The frame of a hydraulic power pack has two floor sills, 1,200 mm long, and four legs that stand on them and carry the roof rails 1,200 mm higher. The sills take the motor and a full oil tank, about 4.7 kN on each when the pack hangs from its roof by a crane, with the legs about 1.1 m apart; each leg then pulls with 3.5 kN. All joints are welded, the pack stands in wet, gritty air, and 180 of these members are needed a year.

Sills and legs have the same length, so one piece serves all six places: square hollow section 100 × 100 × 5 mm in S355, sawn square to 1,200 mm. At 180 a year the saw's stop stays set, and there is nothing to drill.

The sill is the harder case. With its load taken at mid-span, the moment is 4.7 × 1.1 / 4 = 1.3 kN·m. The section's modulus is about 54,000 mm³, so the stress is 24 MPa. A leg in tension sees about 2 MPa.

The size therefore follows from welding and handling more than from strength. Flat faces let a leg stand on a sill of equal width without packing. A closed section also has no ledges outside where wet grit can lie. The legs' ends are covered by the members that they meet. The sills' ends meet nothing: left open, they would let in wet grit, which would rust them from inside, where no paint reaches. The frame's designer is therefore asked for four caps, one for each of these ends: plates 95 × 95 × 5 mm, their corners rounded to 8 mm, welded all round before the frame is painted. The caps are pieces of their own, since as part of this one they would also make each leg 10 mm longer. The square-sawn ends suit them: round each cap, 2.5 mm of the tube's wall stays free for the weld.

The model, in build123d:

```python
"""Pack beam."""

from functools import cache
from build123d import *

Z = Vector(0, 0, 1)
PACK_L = 1200
SHS = 100
SHS_WALL = 5


def hollow_section(w, h, wall, corner, z0, z1, mitre=0):
    with BuildPart() as piece:
        with BuildSketch(Plane.XY.offset(z0 - 2 * w * bool(mitre))):
            RectangleRounded(w, h, corner)
            RectangleRounded(w - 2 * wall, h - 2 * wall, corner - wall, mode=Mode.SUBTRACT)
        extrude(amount=z1 - z0 + 4 * w * bool(mitre))
        if mitre:
            normal = Z.rotate(Axis.Y, -mitre)
            split(bisect_by=Plane(origin=(0, 0, z0), z_dir=normal), keep=Keep.TOP)
            split(bisect_by=Plane(origin=(0, 0, z1), z_dir=normal), keep=Keep.BOTTOM)
    return piece.part


@cache
def make_pack_beam(length):
    """Its ends are plain: a leg's are covered by its neighbours, and a sill's get welded caps, which are pieces of their own."""
    return hollow_section(SHS, SHS, SHS_WALL, 2 * SHS_WALL, 0, length)


result = make_pack_beam(PACK_L)
```
